A post that drags a cable chain along is carried by a sideways steel tube under a welding carriage. This part fixes that tube to the carriage's level underside, which offers four M10 threads, 20 mm deep in use, on a 90 mm square; its centre is the datum. The tube is 50 mm wide and 100 mm high, runs outward along the centre line from 55 mm inboard, and is welded on below. In normal running the chain pulls with up to 250 N, either way along the travel, 1.48 m above the joint. The post must come off for service from below. The underside reaches 75 mm outboard of the datum and 70 mm either way along the travel. Yearly need: 48, painted, for a dusty shop.

The pull tips the joint with 250 × 1.48 = 370 N m. Across the 90 mm between screws that is 4 kN, or 2 kN a screw, which M10 holds easily.

The screws sit 45 mm off the centre line and the tube's side at 25 mm. A 16 mm head therefore leaves 12 mm beside the tube for the weld and a key. The plate is 120 × 130 mm, which puts 15 and 20 mm of steel outside the hole centres. Its inboard edge lies 65 mm from the centre, so the tube's end has a 10 mm ledge for its weld.

Bending between screws and tube gives only about 10 MPa in 20 mm plate. I keep the thickness so that the seat stays flat when the tube is welded to one side.

It is sawn from S355 flat and drilled 11 mm in a jig.

The part in build123d (millimetres):

```python
"""Tow foot. x runs along the travel and y along the tube. z = 0 is the lower face, which the tube is welded to; the brief's datum is the middle of the upper face, at z = 20."""

from collections import namedtuple
from build123d import *

X, Y, Z = Vector(1, 0, 0), Vector(0, 1, 0), Vector(0, 0, 1)
DOWN = (Align.CENTER, Align.CENTER, Align.MAX)
BOTH = (-1, 1)
Metric = namedtuple("Metric", "pitch clear head key sink")
METRIC = {3: Metric(0.5, 3.4, 5.5, 2.5, 6.5), 4: Metric(0.7, 4.5, 7, 3, 8), 5: Metric(0.8, 5.5, 8.5, 4, 9.5), 6: Metric(1, 6.6, 10, 5, 11), 8: Metric(1.25, 9, 13, 6, 15),
          10: Metric(1.5, 11, 16, 8, 18), 12: Metric(1.75, 13.5, 18, 10, 20), 16: Metric(2, 17.5, 24, 14, 26), 20: Metric(2.5, 22, 30, 17, 33)}
LEAD_IN = 0.5  # chamfer at the mouth of every seat and the end of every spigot
EDGE_BREAK = 0.25  # on cut edges that a hand meets; those that no chamfer mill passes are dressed by hand before painting
TOW_FOOT = (120, 130, 20)
Holes = namedtuple("Holes", "kind d depth plane points m sink cored", defaults=([(0, 0)], 0, 0, 0))


def facing(origin, z=Z, x=None):
    return Plane(origin, x_dir=x or (Y if abs(z.X) > 0.9 else X), z_dir=z)


def under(z):
    """A face that looks down; its y runs against the piece's."""
    return facing((0, 0, z), -Z)


def corners(dx, dy, x=0, y=0):
    return [(x + i * dx / 2, y + j * dy / 2) for i in BOTH for j in BOTH]


def clear(m, depth, plane, points, sink=0):
    return Holes("drill", METRIC[m].clear, depth, plane, points, m, sink)


TOW_POINTS = corners(90, 90)
TOW_FOOT_HOLES = [clear(10, TOW_FOOT[2], under(0), TOW_POINTS)]


def drill(table):
    """Cuts a table of holes into the piece that is being built."""
    for holes in table:
        with Locations(holes.plane), Locations(*holes.points):
            Cylinder(holes.d / 2, holes.depth, align=DOWN, mode=Mode.SUBTRACT)
            if holes.sink:
                Cylinder(METRIC[holes.m].sink / 2, holes.sink, align=DOWN, mode=Mode.SUBTRACT)
            if holes.kind == "seat":
                Cone(holes.d / 2, holes.d / 2 + LEAD_IN, LEAD_IN, align=DOWN, mode=Mode.SUBTRACT)


def break_edges(part, but=()):
    """Breaks the cut edges and corners of the plate or tube that is being built."""
    upright = part.edges().filter_by(Axis.Z) - part.faces().filter_by(GeomType.CYLINDER).edges()
    chamfer([edge for edge in part.faces().filter_by(Plane.XY).edges() + upright if edge not in but], EDGE_BREAK)


def flat_bar(length, width, thickness, holes=(), corner=0, opening=0, dressed=True):
    with BuildPart() as bar:
        with BuildSketch() as plan:
            Rectangle(length, width)
            if corner:
                fillet(plan.vertices(), corner)
            if opening:
                Circle(opening / 2, mode=Mode.SUBTRACT)
        extrude(amount=thickness)
        if dressed:
            break_edges(bar)
        drill(holes)
    return bar.part


result = flat_bar(*TOW_FOOT, TOW_FOOT_HOLES)
```
